Each pole of this breaker leans on an insulating bracket that stands on a 5 mm steel shelf. The shelf alone is too soft there. Design a reinforcement for its underside that also takes the bracket's screws.

Depths are from the truck's front face. The shelf's top is level as far back as 117 mm, then the same sheet slopes down to the rear, 75.7° below the horizontal, with an inside bend radius of 5 mm. The bracket has two M8 screws on the pole's centre line, 52 and 88 mm deep. A third M8 hole is in the slope, 62 mm down from the corner.

Pushing the contacts home loads each pole with up to 500 N toward the front, half at 445 mm and half at 845 mm above its foot. Taking the foot as a hinge, the bracket, 420 mm up, holds 250 x 1,290 / 420 = 770 N. That acts 205 mm above the shelf.

Three poles a breaker make 900 a year.

The bracket tips the shelf with 770 N x 205 mm = 158 N m, so the reinforcement must add bending stiffness and lead the load round the corner into the slope.

A strip of 8 mm mild steel, laser cut and folded once, does both. Over the same width it is (8/5)³, or four times, as stiff as the shelf. One leg lies under the shelf, the other against the slope's inner face.

The strip is also the nut for all three screws. M8 gets more than six turns in 8 mm, where the shelf would give four. With the threads tapped here, nobody has to hold nuts under the shelf.

The screws lie in one line, so 40 mm of width is enough and leaves 16 mm of steel on each side of a hole. The bend has an inside radius of 12 mm. Its outside radius of 20 mm stays clear of the shelf's own 5 mm bend, so both legs lie flat. The bend begins only 6 mm from the edge of the tapping hole at 88 mm, and folding would pull that hole out of round, so it is drilled and tapped after folding. The piece is zinc plated.

CAD program (build123d, mm):

```python
"""Brace knee. x = 0 is the pole's centre line, y the depth from the truck's front face, z the height above the floor."""

from math import atan2, cos, degrees, radians, sin, tan
from build123d import *

def polar(r, angle, centre=(0, 0)):
    return (centre[0] + r * cos(radians(angle)), centre[1] + r * sin(radians(angle)))


def heading(a, b):
    return degrees(atan2(b[1] - a[1], b[0] - a[0]))


DECK_T = 5
DECK_Z = 675
DECK_FRONT = 172
SHELF_Z, SHELF_REAR = 890, 117
SLOPE_WAY = heading((SHELF_REAR, SHELF_Z), (DECK_FRONT, DECK_Z))
SLOPE_SCREW = polar(62, SLOPE_WAY, (SHELF_REAR, SHELF_Z))
BRACE_BOLTS = (52, 88)


def outline(*corners):
    """A polygon; a corner (u, v, r) is rounded."""
    with BuildSketch() as s:
        Polygon(*[c[:2] for c in corners], align=None)
        for c in corners:
            if len(c) > 2:
                fillet(s.vertices().sort_by_distance((c[0], c[1], 0))[0], c[2])
    return s.sketch


def discs(d, *centres):
    with BuildSketch() as s:
        with Locations(*(centres or [(0, 0)])):
            Circle(d / 2)
    return s.sketch


def folded(t, r, *path):
    """The section of a sheet t thick along its middle line, bent with inside radius r."""
    ways = [heading(a, b) for a, b in zip(path, path[1:])]
    left, right = [], []
    for point, before, after in zip(path, ways[:1] + ways, ways + ways[-1:]):
        bend = (after - before + 180) % 360 - 180
        for side, edge in ((1, left), (-1, right)):
            corner = polar(side * t / 2 / cos(radians(bend / 2)), before + bend / 2 + 90, point)
            edge.append((*corner, r if side * bend > 0 else r + t) if abs(bend) > 0.01 else corner)
    return outline(*right, *left[::-1])


SKETCH_PLANES = {"X": (Plane.YZ, Vector(1, 0, 0)), "Y": (Plane.XZ, Vector(0, 1, 0)), "Z": (Plane.XY, Vector(0, 0, 1))}


def pad(sketch, start, end, along="Z", mode=Mode.ADD):
    """Extrudes between two coordinates. The sketch's (u, v) are (y, z) along X, (x, z) along Y and (x, y) along Z."""
    plane, way = SKETCH_PLANES[along]
    extrude(Pos(way * start) * (plane * sketch), end - start, dir=way, mode=mode)


def pocket(sketch, start, end, along="Z"):
    pad(sketch, start, end, along, Mode.SUBTRACT)


def drill(d, centres, start, end, along="Z"):
    pocket(discs(d, *centres), start, end, along)


def radial(x, point, angle):
    return Plane((x, *point), (0, *polar(1, angle + 90)), (0, *polar(1, angle))).location


def on_slope(x):
    return radial(x, SLOPE_SCREW, SLOPE_WAY + 90)


t, half = 8, 20
under = DECK_T + t / 2
corner = (SHELF_REAR + under * tan(radians(SLOPE_WAY) / 2), SHELF_Z - under)
with BuildPart() as p:
    pad(folded(t, 1.5 * t, (BRACE_BOLTS[0] - 15, corner[1]), corner, polar(72, SLOPE_WAY, corner)), -half, half, "X")
    drill(8, [(0, y) for y in BRACE_BOLTS], SHELF_Z - DECK_T - t, SHELF_Z)
    extrude(on_slope(0) * discs(8), -DECK_T - t, mode=Mode.SUBTRACT)

result = p.part
```
